- Lower housing of a drone's slide-out battery; its outside is also the aircraft's rear belly.
- Datum: floor under the rotors' middle; x left, y aft, z up; mm.
- Hull lines to continue: belly z = 1.3, sides x = ±25.5, 28° bevel between (from x = ±19.5, rounded there with radius 7), hollows of radius 43 about (±66, ±46), tail at y = 82 with radius 7.
- Hull bay: lower edge z = 11, half width 19.6 above it, front wall y = −41. Rail tops at z = 12.5; grooves above reach x = ±21.6 and z = 15.
- Cells, 34 x 50 x 5.6, in two stacks of two at y = −14.5 and 51.5, on 0.5 tape. Tabs, 5 wide at x = ±8, face each other. Allow a tenth for swelling.
- Lid: underside z = 15.2, with two 32 x 1 walls hanging to z = 7.4 at y = 15.6 and 21.4, and a lip inside each side wall, x = ±17.3 to ±18, down to z = 13.8. It is glued on. The lid, not this part, meets the front wall.
- A thumb presses the lid's release above y 82 to 92; a finger needs a hold below.
- Loads: 20 N on the belly; about 40 N from each stack in a bump.
- 300 a year.

Most of the outside is given by the hull, so the work is inside. A curved shell with fine ribs, 300 times a year, suits PA12 powder printing.

- **Shell:** 1 mm walls, about 0.8 where the bevel is rounded. A 0.5 seam separates it from the hull. The front stands at y = −40.7, behind the wall that the lid meets.
- **Runners:** z 12.5 to 14.5, out to x = ±21.3, pointed at the front to find the grooves.
- **Cells:** they stand from z = 2.8 to 14, which leaves 1.2 under the lid for swelling. Side ribs give 0.2 a side. Stop walls bear beside and between the tabs, and a braced bulkhead backs the rear stack.
- **Lid support:** three 1 mm ribs between the stacks rise to z = 15.2. Notches in them, with 0.2 of play, locate the lid's walls.
- **Finger hold:** a tab 12 wide and 2 thick reaches 10 beyond the tail, with three grip ribs below.

CAD program (FreeCAD, mm):

```python
"""Battery case."""

from math import radians, sin, cos, tan
import FreeCAD as App
import Part
from FreeCAD import Vector

ROTOR_X, ROTOR_Y = 66, 46
SIDES = (1, -1)
DUCT_R = 43
TOP_Z = 45
PLAY = 0.2
HULL_HALF = 25.5
BELLY_Z, BELLY_HALF, BILGE_ANGLE, BILGE_R = 1.3, 19.5, 28, 7
CHIN_Y = -53
TAIL_Y, TAIL_R = 82, 7
GLUE = 0.2
SEAM_Y, SEAM_Z, SEAM = -41, 11, 0.5
PACK_HALF = 19.2
PACK_WALL = 1
CASE_Z = 15.2
RUNNER_HALF, RUNNER_Z = 21.3, (12.5, 14.5)  # the runners lie on the rails
PACK_NOSE = 1.5
RUNNER_NOSE = (5, 0.9)
CELL, CELL_Y = (34, 50, 5.6), (-14.5, 51.5)  # two stacks of two, their tabs toward each other
TAB, TAB_X, TAB_PITCH = (5, 0.2), 8, 5.8  # width and thickness; the tabs turn up in three rows, 5.8 apart
CELL_STOP = 1
DIVIDER, DIVIDER_Z = (32, 1), 7.4  # a wall hangs from the lid between each two rows of tabs
LATCH_HALF = 6
LATCH_TAB = 10
PULL_Z, GRIP_RIB, GRIP_Y = (11.5, 13.5), 1.2, (3.5, 6.4, 9.3)  # a finger lies under the case's tab while the thumb presses the latch
PACK_FRONT, PACK_REAR = SEAM_Y + 0.05, TAIL_Y - 0.4
CASE_FRONT = SEAM_Y + 0.3  # the case stands back, so that the lid has both the pack's stop and its barb
TAB_Y = sum(CELL_Y) / 2


def block(x, y, z):
    """A box between limits; a single x is a half width."""
    x = x if isinstance(x, tuple) else (-x, x)
    return Part.makeBox(x[1] - x[0], y[1] - y[0], z[1] - z[0], Vector(x[0], y[0], z[0]))


def hull_section(inset):
    """The belly and bilges from the front, up to the axis of the tail's curve."""
    y, axis_z = TAIL_Y - TAIL_R, BELLY_Z + TAIL_R
    half, low = HULL_HALF - inset, BELLY_Z + inset
    angle = radians(BILGE_ANGLE)
    flat = BELLY_HALF - inset * tan(angle / 2)
    side_z = low + (half - flat) * tan(angle)

    def line(a, b):
        return Part.LineSegment(Vector(a[0], y, a[1]), Vector(b[0], y, b[1])).toShape()

    if inset:
        left, right = (-flat, low), (flat, low)
        edges = [line((-half, side_z), left), line(left, right), line(right, (half, side_z))]
    else:
        setback = BILGE_R * tan(angle / 2)
        start = (flat - setback, low)
        middle = (start[0] + BILGE_R * sin(angle / 2), low + BILGE_R * (1 - cos(angle / 2)))
        end = (flat + setback * cos(angle), low + setback * sin(angle))
        right = Part.Arc(*[Vector(x, y, z) for x, z in (start, middle, end)]).toShape()
        left = Part.Arc(*[Vector(-x, y, z) for x, z in (end, middle, start)]).toShape()
        edges = [
            line((-half, side_z), (-end[0], end[1])),
            left,
            line((-start[0], low), start),
            right,
            line(end, (half, side_z)),
        ]
    edges += [
        line((half, side_z), (half, axis_z)),
        line((half, axis_z), (-half, axis_z)),
        line((-half, axis_z), (-half, side_z)),
    ]
    return Part.Face(Part.Wire(edges))


def hull_form(inset=0):
    """The hull's skin behind the chin, or the room so far inside it, with a scoop beside each propeller."""
    y, axis_z = TAIL_Y - TAIL_R, BELLY_Z + TAIL_R
    axis = Vector(0, y, axis_z)
    section = hull_section(inset)
    belly = section.extrude(Vector(0, CHIN_Y - y, 0))
    bend = section.revolve(axis, Vector(1, 0, 0), 90)
    tail = section.rotated(axis, Vector(1, 0, 0), 90).extrude(Vector(0, 0, TOP_Z - axis_z))
    trunk = block(HULL_HALF - inset, (CHIN_Y, y), (axis_z, TOP_Z))
    form = trunk.fuse([belly, bend, tail]).removeSplitter()
    ducts = [
        Part.makeCylinder(DUCT_R + inset, TOP_Z + 2, Vector(sx * ROTOR_X, sy * ROTOR_Y, -1))
        for sx in SIDES for sy in SIDES
    ]
    return form.cut(ducts)


def pair(x, y, z):
    """A box on the left, and its mirror image on the right."""
    return [block(x, y, z), block((-x[1], -x[0]), y, z)]


def taper(*stations):
    """A bar along y through rectangles, each given as (y, half width, underside, top)."""
    wires = []
    for y, x, low, high in stations:
        corners = [(-x, y, low), (x, y, low), (x, y, high), (-x, y, high), (-x, y, low)]
        wires.append(Part.makePolygon([Vector(*p) for p in corners]))
    return Part.makeLoft(wires, True, True)


def pack_plan(inset, rear, z):
    """The pack above its shoulder: its front corners are bevelled, to find the bay."""
    half, front, back = PACK_HALF - inset, PACK_FRONT + inset, rear - inset
    bevel = PACK_NOSE - 0.6 * inset
    right = [(half - bevel, front), (half, front + bevel), (half, back)]
    corners = right + [(-x, y) for x, y in right[::-1]]
    return Part.Face(Part.makePolygon([Vector(x, y, z) for x, y in corners + corners[:1]]))


def runners():
    """Pointed at the front.."""
    (low, high), (length, rise), nose = RUNNER_Z, RUNNER_NOSE, PACK_FRONT + PACK_NOSE
    return taper((nose, PACK_HALF - 0.5, low + rise, high), (nose + length, RUNNER_HALF, low, high), (TAIL_Y - 1.5, RUNNER_HALF, low, high))


def dividers(grow=0):
    """The lid's walls between the rows of tabs, or the notches in the case's ribs that locate the lid by them.."""
    half, thick = DIVIDER[0] / 2 + grow, DIVIDER[1] / 2 + grow
    return [block(half, (y - thick, y + thick), (DIVIDER_Z - grow, CASE_Z)) for y in (TAB_Y - TAB_PITCH / 2, TAB_Y + TAB_PITCH / 2)]


def grip_ribs(z):
    """Across a tab at the pack's tail."""
    return [Part.makeCylinder(GRIP_RIB / 2, 2 * LATCH_HALF, Vector(-LATCH_HALF, TAIL_Y + y, z), Vector(1, 0, 0)) for y in GRIP_Y]


under, floor, inner = SEAM_Z - SEAM, BELLY_Z + PACK_WALL - 0.2, PACK_HALF - PACK_WALL / 2

room = hull_form(PACK_WALL).common(block(HULL_HALF, (PACK_FRONT, TAIL_Y), (0, under - PACK_WALL)))
room = room.fuse(pack_plan(PACK_WALL, PACK_REAR, under - 2).extrude(Vector(0, 0, CASE_Z - under + 2))).removeSplitter()
room = room.cut(block(HULL_HALF, (SEAM_Y, CASE_FRONT + PACK_WALL), (0, CASE_Z)))

case = hull_form().common(block(HULL_HALF + 1, (PACK_FRONT, TAIL_Y + 1), (0, under)))
case = case.fuse(pack_plan(0, PACK_REAR, under).extrude(Vector(0, 0, CASE_Z - under))).removeSplitter()
case = case.cut(block(HULL_HALF + 1, (SEAM_Y, CASE_FRONT), (0, CASE_Z)))
case = case.fuse(runners()).removeSplitter()
case = case.cut(room)
case = case.fuse([block(LATCH_HALF, (PACK_REAR - 0.5, TAIL_Y + LATCH_TAB), PULL_Z), *grip_ribs(PULL_Z[0])]).removeSplitter()

# Ribs and walls round the cells
walls = []
rib_x = CELL[0] / 2 + PLAY
for y in CELL_Y:
    for d in (-16, 16):
        walls += pair((rib_x, rib_x + 1.4), (y + d - 0.5, y + d + 0.5), (floor, floor + 9))
ends = [y + s * (CELL[1] / 2 + PLAY) for y in CELL_Y for s in (-1, 1)]
stop_z, beside_tabs = (floor, CASE_Z - 1.6), TAB[0] / 2 + 1
for span in ((ends[1], ends[1] + CELL_STOP), (ends[2] - CELL_STOP, ends[2])):  # each stack's tab end bears beside and between its tabs
    walls += [block(TAB_X - beside_tabs, span, stop_z), *pair((TAB_X + beside_tabs, inner), span, stop_z)]
walls.append(block(inner, (ends[3], ends[3] + CELL_STOP), (floor + 0.3, stop_z[1])))  # bulkhead behind the rear stack, braced to the tail
walls += pair((LATCH_HALF - CELL_STOP, LATCH_HALF), (ends[3], PACK_REAR - 0.5), (BELLY_Z + TAIL_R - 2, stop_z[1]))
walls += [block((x - CELL_STOP / 2, x + CELL_STOP / 2), (ends[1], ends[2]), (floor, CASE_Z)) for x in (0, DIVIDER[0] / 2 - 1.6, 1.6 - DIVIDER[0] / 2)]  # these carry the lid
case = case.fuse(walls).removeSplitter()
case = case.cut(dividers(GLUE)).removeSplitter()

result = case
Part.show(result)
```
